Two buttons on top of a robot vacuum, start and home, must pass a finger's press to two tactile switches on the circuit board below and keep spilt water off them. Measure from the deck's upper face, midway between the buttons, whose centres are 18 mm apart. The deck has a recess 1 mm deep, with an outline 13 mm round each centre, and inside it an opening 10 mm round each centre. A 3 mm lid is stuck down over the deck and has a 12.6 mm hole for each button. The switches' tops lie 10.85 mm below the datum. People also lean on the lid with a flat hand, up to 50 N, and that must not load the switches. The robot sells 30,000 a year and carries one of these.

One piece of pressed silicone makes both buttons, their springs and the seal. A 1 mm web fills the deck's recess, 12.8 mm round each centre. Its outer 2.8 mm lies on the ledge, and the lid traps it, so it needs no fastener. A plain web wouldn't seal: it is just as thick as the recess is deep, so the lid wouldn't squeeze it, and water could creep round its edge. So the web has a bead on its upper face, 0.3 mm high and 0.8 mm wide, running all round at 11.4 mm from the keys' centres. The lid squeezes bead and web from 1.3 to 1 mm, and must be held down while its adhesive sets.

Each key is 12 mm across, with 0.3 mm of room in the lid's hole. Between the key's edge and the opening, 4 mm of web is free to flex. Below each key a tapered stem, 4 mm across at its tip, reaches down to 1 mm above the switch.

The key's top stands 0.3 mm proud of the lid. A flat hand can press it only flush, but that alone would use up the whole of a 0.3 mm gap over the switch. Under 50 N the deck also sinks by 0.1 mm or more before its props take the load, so with such a gap a leaning hand would load the switches. The keys lie 24 mm ahead of the props, and there deck and lid, bending between front posts 142 mm apart, sink by roughly 0.3 mm. Stem (0.2 mm), switch (0.15), board (0.16) and mouldings (0.2) can together take another 0.35 mm or so, as the root of their squares. That is why the gap is 1 mm. A flat hand leaves 0.7 mm of it, against the 0.65 mm needed. That is close, and the sinking is only estimated, so it must be measured at the keys under 50 N before the stems' length is settled. 
A fingertip must go further. With 0.25 mm for the switch's click, roughly 0.4 mm by which the soft stem shortens and 0.35 mm of tolerance, it may have to push the key 0.7 + 0.25 + 0.4 + 0.35 = 1.7 mm below the lid. A plain 12.6 mm hole lets it in only about 1 mm. So the lid's designer is asked for a bevel round each hole, 2 mm wide and 1 mm deep, which lets it in about 2 mm. The palm can bulge into the bevels a little too, so the test under 50 N needs a bare hand on a bevelled lid. In that test a finger must also work both switches.

The model, in CadQuery:

```python
"""Keypad. Z is up, and the brief's datum lies at (116, 0, 73.5); the keys stand side by side along y."""

import math
import cadquery as cq

DECK = 73.5
TOP = 76.5

KEYS, KEY_D = [(116, s * 9) for s in (1, -1)], 12
BOARD_Z = 56
BOARD_T = 1.6


def key_plan(grow, z):
    """The outline round both keys, grown outward, at height z."""
    width = KEY_D + 2 * grow
    return cq.Workplane("XY", origin=(116, 0, z)).slot2D(math.dist(*KEYS) + width, width, 90)


pad = key_plan(6.8, DECK - 1).extrude(1)

# sealing bead, drawn before the lid squeezes it
bead = key_plan(5.8, DECK - 0.2).extrude(0.5).cut(key_plan(5, DECK - 0.2).extrude(0.5))
pad = pad.union(bead)

# The stems end 1 mm above the switches, so that a hand on the lid doesn't load them
key = (
    cq.Workplane("XZ")
    .polyline([
        (0, BOARD_Z + BOARD_T + 6.05),
        (2, BOARD_Z + BOARD_T + 6.05),
        (2.6, DECK - 0.5),
        (KEY_D / 2, DECK - 0.5),
        (KEY_D / 2, TOP + 0.3),
        (0, TOP + 0.3),
    ])
    .close()
    .revolve(360, (0, 0), (0, 1))
    .faces(">Z")
    .edges()
    .fillet(0.8)
)
for x, y in KEYS:
    pad = pad.union(key.translate((x, y, 0)))

result = pad
```
